A toy quadcopter needs a cover for its electronics that carries printed decoration and withstands a hand pressing with 20 N. Measured from the body's centre, with z = 0 on the lower shell's rim, that rim is 19.6 mm in radius, cut flat at x = ±17.4, with bosses of 5 mm radius on the diagonals at 22 mm. There, arm hubs end at z = 1.2, and 1.2 mm screws come up through them to z = 4.9; the cover must clamp the hubs. A round 6.6 mm arm leaves each boss, centred on z = 0. The camera's 7 mm square holder, also centred on z = 0, must be held down between y = -18.2 and -15.7; its barrel is 6 mm and ends at y = -21.2, inside a round surround. The lower shell carries the lower half of this surround, 9.8 mm across to y = -20.3 and 8 mm across to y = -21.5; the cover carries the upper half. A charging socket 4.3 mm wide, centred on y = 0, reaches x = 17.1 and z = 1.3, and its mouth must stay open through the flat at x = 17.4. Parts inside reach about z = 8. Blades of 20 mm radius turn about axes 33.5 mm out on the diagonals, their tips at z = 14.1. The boards inside give off heat. Yearly need: 50,000.

Blade tips pass 13.5 mm from the centre, so the cover has to fall away quickly. A dome of 23 mm radius, with its top at z = 15.9, leaves them about 2 mm. It also carries a hand well: 20 N dents 0.9 mm of ABS by about 0.1 mm. ABS takes print without pretreatment.

In each boss a ribbed 3.4 mm post ends at z = 1.2 and bears on the hubs. The screw reaches 3.7 mm into its 0.95 mm pilot. The rim starts at z = 0.1, so the rims never meet and the clamping force stays on the hubs. Half-round mouths of 6.6 mm fit the arms without play.

Two ribs press on the camera's holder, and four cheeks reach 1.2 mm into the lower shell to locate the cover. Seven vents on each side let heat out. They are cut straight up through the sloping shoulder, so pins of the injection mould's core form them and no slide is needed.

The part in CadQuery (millimetres):

```python
"""Upper shell."""

import math
import cadquery as cq

DRAFT = 1
LEAN = math.tan(math.radians(DRAFT))
LEAD_IN = 0.3
CRUSH = 0.05  # across a seat that grips; ground core pins and inserts hold such seats to 0.02
RIB = 0.7
CORNERS = {"front left": -45, "rear left": 45, "rear right": 135, "front right": 225}
BOSS_R = 22  # centre to a shell screw
WALL = 0.9
LOWER_WALL = 0.8
SEAM_GAP = 0.1  # the rims stay apart, so that the screws clamp the arms and not the shells
BODY_R = 19.6
FLANK = 17.4  # centre to the flat sides
DOME_R, DOME_CENTRE, DOME_BLEND = 23, -7.1, 2
LOBE_R, LOBE_TOP_R, LOBE_SHOULDER, LOBE_TOP, LOBE_CROWN, LOBE_REACH = 5, 3.4, 4, 6.6, 14, 8
RING_D, RING_BORE, RING_H = 6.6, 5.2, 0.2
NOSE_STEPS = ((9.8, 20.3), (8, 21.5))  # lens surround: diameter, and reach from the centre
NOSE_BORE, NOSE_EDGE = 6.2, 0.25
FLANK_EDGE = 0.8
VENTS, VENT_PITCH, VENT_X, VENT_L, VENT_W, VENT_CORNER = 7, 2.45, 15.5, 1.7, 1.3, 0.2
PORT_W = 5
PORT_TOP = 1.7
POST_D, POST_RIBS = 3.4, 4.6  # post in the upper shell that takes the screw and bears on an arm's hub
CHEEK_X, CHEEK_Y, CHEEK_DROP = 5.2, 16.8, 1.2  # ribs that locate the shells
PRESSER_X = 2.2
PILOT_D = 0.95
TUBE_D = 6.6
HUB_H = 1.2
HOLDER_W = 7
HOLDER_BACK = -15.7


def corners(part, radius):
    """The part at four places on the diagonals, its x pointing outward."""
    part = part.translate((radius, 0, 0))
    copies = cq.Workplane("XY")
    for angle in CORNERS.values():
        copies = copies.union(part.rotate((0, 0, 0), (0, 0, 1), angle))
    return copies


def pin(d, z0, z1, draft=DRAFT):
    """A drafted round pin, d across at z0, that narrows toward z1."""
    end_r = d / 2 - abs(z1 - z0) * math.tan(math.radians(draft))
    return (
        cq.Workplane("XZ")
        .polyline([(0, z0), (d / 2, z0), (end_r, z1), (0, z1)])
        .close()
        .revolve(360, (0, 0), (0, 1))
    )


def block(length, width, z0, z1, draft=DRAFT):
    """A drafted block, length x width at z0, that narrows toward z1."""
    narrowing = 2 * (z1 - z0) * math.tan(math.radians(draft))
    return (
        cq.Workplane("XY", origin=(0, 0, z0))
        .rect(length, width)
        .workplane(offset=z1 - z0)
        .rect(length - narrowing, width - narrowing)
        .loft(ruled=True)
    )


def socket_hole(d, z0, z1, lead=LEAD_IN):
    """The room of a straight hole from z0 to z1, with a lead-in at z0."""
    return (
        cq.Workplane("XZ")
        .polyline([(0, z0), (d / 2 + lead / 2, z0), (d / 2, z0 + math.copysign(lead, z1 - z0)), (d / 2, z1), (0, z1)])
        .close()
        .revolve(360, (0, 0), (0, 1))
    )


def rod(d, x0, x1):
    """A round bar along x, on the seam."""
    return cq.Workplane("YZ", origin=(x0, 0, 0)).circle(d / 2).extrude(x1 - x0)


def above_seam(part):
    """What the part has above the seam gap."""
    room = cq.Workplane("XY", origin=(0, 0, SEAM_GAP)).box(
        4 * DOME_R, 4 * DOME_R, 2 * DOME_R, centered=(True, True, False)
    )
    return part.intersect(room)


def crown_section(inset):
    """Half the section of a boss of the upper shell."""
    r, shoulder, top = LOBE_R - inset, LOBE_SHOULDER - inset / 4, LOBE_TOP - inset
    return (
        cq.Workplane("YZ")
        .moveTo(LOBE_TOP_R - inset / 2, top)
        .radiusArc((r - shoulder * LEAN, shoulder), LOBE_CROWN)
        .lineTo(r, 0)
        .lineTo(0, 0)
        .lineTo(0, top)
        .close()
    )


def lobe(inset):
    """A corner boss: round at its outer end, with straight sides that run into the body."""
    side = crown_section(inset).extrude(-LOBE_REACH)
    end = crown_section(inset).revolve(180, (0, 0), (0, -1))
    return end.union(side).union(side.mirror("XZ"))


def lens_surround():
    solid = cq.Workplane("XZ")
    for d, reach in NOSE_STEPS:
        step = (
            cq.Workplane("XZ", origin=(0, -FLANK, 0))
            .circle(d / 2)
            .extrude(reach - FLANK)
            .faces("<Y")
            .edges()
            .fillet(NOSE_EDGE)
        )
        solid = solid.union(step)
    return solid


def lens_bore():
    return cq.Workplane("XZ", origin=(0, -FLANK, 0)).circle(NOSE_BORE / 2).extrude(NOSE_BORE)


def dome(r, ball, blend):
    """A drafted round wall under a spherical top, with a blend between them."""
    draft = math.radians(DRAFT)
    # centre of the blend: inside the wall and inside the ball by its radius
    a = r - blend / math.cos(draft)
    b = a * LEAN + DOME_CENTRE
    k = 1 + LEAN**2
    z = (b + math.sqrt(b**2 - k * (a**2 + DOME_CENTRE**2 - (ball - blend) ** 2))) / k
    x = a - z * LEAN
    scale = ball / (ball - blend)
    return (
        cq.Workplane("XZ")
        .moveTo(0, 0)
        .lineTo(r, 0)
        .lineTo(x + blend * math.cos(draft), z + blend * math.sin(draft))
        .tangentArcPoint((x * scale, DOME_CENTRE + (z - DOME_CENTRE) * scale), relative=False)
        .tangentArcPoint((0, DOME_CENTRE + ball), relative=False)
        .close()
        .revolve(360, (0, 0), (0, 1))
    )


def upper_body(inset=0):
    """Dome, flanks and bosses; with an inset, the room inside them."""
    r, ball, flank = BODY_R - inset, DOME_R - inset, FLANK - inset
    between_flanks = (
        cq.Workplane("XZ")
        .polyline([(-flank, 0), (flank, 0), (flank - DOME_R * LEAN, DOME_R), (DOME_R * LEAN - flank, DOME_R)])
        .close()
        .extrude(DOME_R, both=True)
    )
    body = dome(r, ball, DOME_BLEND - inset).intersect(between_flanks)
    if not inset:
        body = (
            body.faces("%PLANE and (not |Z)")
            .edges()
            .filter(lambda edge: edge.Center().z > SEAM_GAP)
            .fillet(FLANK_EDGE)
        )
    return body.union(corners(lobe(inset), BOSS_R))


def upper_skin():
    ring = cq.Workplane("XY", origin=(0, 0, LOBE_TOP)).circle(RING_D / 2).circle(RING_BORE / 2).extrude(RING_H)
    return above_seam(upper_body().union(lens_surround()).union(corners(ring, BOSS_R)))


def dome_ribs():
    """Four cheeks that reach into the lower shell, and two ribs that press on the camera."""
    cheek = block(WALL, 4 * WALL, -CHEEK_DROP, LOBE_TOP + WALL, -DRAFT / 2)
    presser = block(WALL, 4 * WALL, (HOLDER_W - CRUSH) / 2, LOBE_TOP + 2 * WALL, -DRAFT / 2)
    ribs = cq.Workplane("XY")
    for side in (-1, 1):
        for end in (-1, 1):
            ribs = ribs.union(cheek.translate((side * CHEEK_X, end * (CHEEK_Y + 2 * WALL), 0)))
        ribs = ribs.union(presser.translate((side * PRESSER_X, HOLDER_BACK - RIB - 2 * WALL, 0)))
    room = above_seam(upper_body(WALL / 2)).union(pin(2 * (BODY_R - LOWER_WALL), SEAM_GAP, -CHEEK_DROP, 10))
    return ribs.intersect(room)


vents = (
    cq.Workplane("XY", origin=(0, 0, LOBE_SHOULDER))
    .rarray(2 * VENT_X, VENT_PITCH, 2, VENTS)
    .rect(VENT_L, VENT_W)
    .extrude(DOME_R / 2)
    .edges("|Z")
    .fillet(VENT_CORNER)
)

post_rib = block(RIB, POST_RIBS, HUB_H, LOBE_TOP - WALL / 2, -DRAFT / 2)
post = (
    pin(POST_D, HUB_H, LOBE_TOP - WALL / 2, -DRAFT / 2)
    .union(post_rib)
    .union(post_rib.rotate((0, 0, 0), (0, 0, 1), 90))
)

result = (
    upper_skin()
    .cut(upper_body(WALL))
    .cut(lens_bore())
    .cut(corners(rod(TUBE_D, 1, 2 * LOBE_R), BOSS_R))
    .cut(vents)
    .cut(block(3 * WALL, PORT_W, 0, PORT_TOP).translate((FLANK, 0, 0)))
    .union(dome_ribs())
    .union(corners(post, BOSS_R))
    .cut(corners(socket_hole(PILOT_D, HUB_H, LOBE_TOP - WALL), BOSS_R))
)
```
